This piece carries the push of a small water cylinder to the gripper of a toy arm. It must let the gripper slide off forwards once a pin is drawn.

Datum: the inner face of the cylinder's cap. The bore is 10.2 mm, and its closed end lies 29.5 mm behind the datum. The piston's back lies 20.5 mm behind the datum with the gripper shut, and must be stopped at 7.2 mm when open. A coil spring, 8.2 mm inside and 9.6 outside, sits round the rod between cap and piston. The lip seal needs a groove 4.8 mm across and 2.2 wide.

The cap's hole is 6.25 mm round, with a slot 7.85 x 4.25 mm. Ahead are a 6.6 mm and a 7 mm hole. The pin, 3 mm where it holds, crosses 49.7 mm ahead of the datum with the gripper shut; there the gripper leaves 4.2 mm one way and 6.3 the other. A stop in the gripper stands 3.2 mm ahead of the pin's middle.

The gripper rolls 180 degrees, and the rod turns with it. Worst pressure is 7 bar. 60,000 a year.

The pin sits 20.5 + 49.7 = 70.2 mm from the piston's back. The rod is one acetal moulding, piston included, and it slides and turns in the bore with the gripper.

Everything ahead of the cap must pass a 6.6 mm hole, so the eye is no wider than the 6 mm stem. It is 4 mm thick, with a 3.15 mm hole for the pin. The gripper can then be drawn straight off.

A collar stops the opening stroke. Its front face is 7.2 mm from the piston's back, and at 7.6 mm across it fits inside the spring but can't enter the cap's round hole. Without it the spring would be crushed solid.

The stem is a cross of 1.6 mm ribs. At 7 bar it carries 57 N and would buckle near 150. A flange behind the groove guides the piston and gives the spring its seat. A side core hollows the nose.

The part in FreeCAD (millimetres):

```python
"""Tool rod. Its collar meets the cap when the claw is wide open. Its eye is no wider than its stem, so that the gripper slides off it. The piston's back is at x = 0, and x runs forward to the gripper."""

from math import radians, tan

import FreeCAD as App
import Part
from FreeCAD import Vector

DRAFT = 1
BOSS_DRAFT = 0.5
LEAD_IN = 0.3
ARM_BORE = 10.2
PISTON_LENGTH, PISTON_GUIDE, PISTON_FACE = 9, 1.3, 6.7  # from its back: to its nose, along its guide flange, to its front disc
PISTON_CLEAR = 0.17  # round the guide flange
GROOVE_X, GROOVE_WIDTH, GROOVE_DEPTH = -4.2, 2.2, 2.7  # for the seal; its depth is from the bore
CLAW_STROKE = 20.5
ROD_D = 6
ROD_WEB = 1.6
EYE_WIDTH = 4
TOOL_ROD_LENGTH = 70.2
CLAW_RANGE = (-8.3, 5)
CLAW_PISTON = 8.3
PULL_NECK_D = 3

X = Vector(1, 0, 0)
Z = Vector(0, 0, 1)


def outline(x0, y0, x1, y1, r, inset=0.0, z=0.0):
    """The wire of a rectangle with round corners at height z, drawn in by inset."""
    centres = [(x1 - r, y1 - r), (x0 + r, y1 - r), (x0 + r, y0 + r), (x1 - r, y0 + r)]
    arcs = [Part.makeCircle(r - inset, Vector(x, y, z), Z, 90 * k, 90 * k + 90) for k, (x, y) in enumerate(centres)]
    edges = []
    for arc, after in zip(arcs, arcs[1:] + arcs[:1]):
        edges += [arc, Part.makeLine(arc.Vertexes[-1].Point, after.Vertexes[0].Point)]
    return Part.Wire(edges)


def turned(profile):
    """A profile of (radius, x), revolved about X."""
    points = [Vector(x, r, 0) for r, x in profile]
    return Part.Face(Part.makePolygon(points + points[:1])).revolve(Vector(0, 0, 0), X, 360)


def lens(x0, y0, x1, y1, r, half):
    """A rounded rectangle drawn to both sides of the parting, with draft each way."""
    inset = half * tan(radians(DRAFT))
    upper = Part.makeLoft([outline(x0, y0, x1, y1, r), outline(x0, y0, x1, y1, r, inset, half)], True, True)
    return upper.fuse(upper.mirror(Vector(0, 0, 0), Z)).removeSplitter()


def piston_hollow(bore):
    """The side core that hollows a piston from its nose."""
    d, nose, end = bore - 2 * GROOVE_DEPTH - 2.2, 0.1 - PISTON_LENGTH, -1.6
    r = d / 2 - (end - nose) * tan(radians(BOSS_DRAFT))
    return turned([(0, nose), (d / 2, nose), (r, end - LEAD_IN), (r - LEAD_IN, end), (0, end)])


def piston_skin(bore):
    """(radius, x) from a piston's back at x = 0 to its front disc: a flange that guides it, and the seal's groove."""
    r, back, front = bore / 2, GROOVE_X + GROOVE_WIDTH / 2, GROOVE_X - GROOVE_WIDTH / 2
    return [(0, 0), (r - 0.4, 0), (r - PISTON_CLEAR, -0.25), (r - PISTON_CLEAR, -PISTON_GUIDE), (r - 1.4, -PISTON_GUIDE - 0.05), (r - 1.4, back + 0.03), (r - GROOVE_DEPTH, back),
            (r - GROOVE_DEPTH, front), (r - 1.4, front - 0.03), (r - 1.4, -PISTON_FACE)]


def piston_head(bore):
    """A rod's head. The seal is stretched over its cone."""
    nose = 0.1 - PISTON_LENGTH
    head = turned([*piston_skin(bore), (bore / 2 - GROOVE_DEPTH - 0.2, nose), (0, nose)])
    return head.cut(piston_hollow(bore))


def cross_stem(x0, x1, d=ROD_D):
    """A cross-ribbed stem along x."""
    length, wide = x1 - x0, d + 2
    flat = Part.makeBox(length, wide, ROD_WEB, Vector(x0, -wide / 2, -ROD_WEB / 2))
    upright = Part.makeBox(length, ROD_WEB, wide, Vector(x0, -ROD_WEB / 2, -wide / 2))
    cross = flat.fuse(upright).removeSplitter()
    return cross.common(Part.makeCylinder(d / 2, length, Vector(x0, 0, 0), X)).removeSplitter()


collar, eye = CLAW_STROKE - CLAW_PISTON - CLAW_RANGE[1], TOOL_ROD_LENGTH
rod = cross_stem(-0.5, eye - 5).fuse(piston_head(ARM_BORE)).removeSplitter()
rod = rod.fuse(Part.makeCylinder((ROD_D + 1.6) / 2, 1.5, Vector(collar - 1.5, 0, 0), X)).removeSplitter()
eye_end = lens(eye - 6, -2.8, eye + 3, 2.8, 1.5, EYE_WIDTH / 2)
eye_end = eye_end.common(Part.makeCylinder((ROD_D - 0.05) / 2, 11, Vector(eye - 7, 0, 0), X)).removeSplitter()
rod = rod.fuse(eye_end).removeSplitter()
rod = rod.cut(Part.makeCylinder((PULL_NECK_D + 0.15) / 2, 2 * EYE_WIDTH, Vector(eye, 0, -EYE_WIDTH), Z))

result = rod.removeSplitter()
Part.show(result)
```
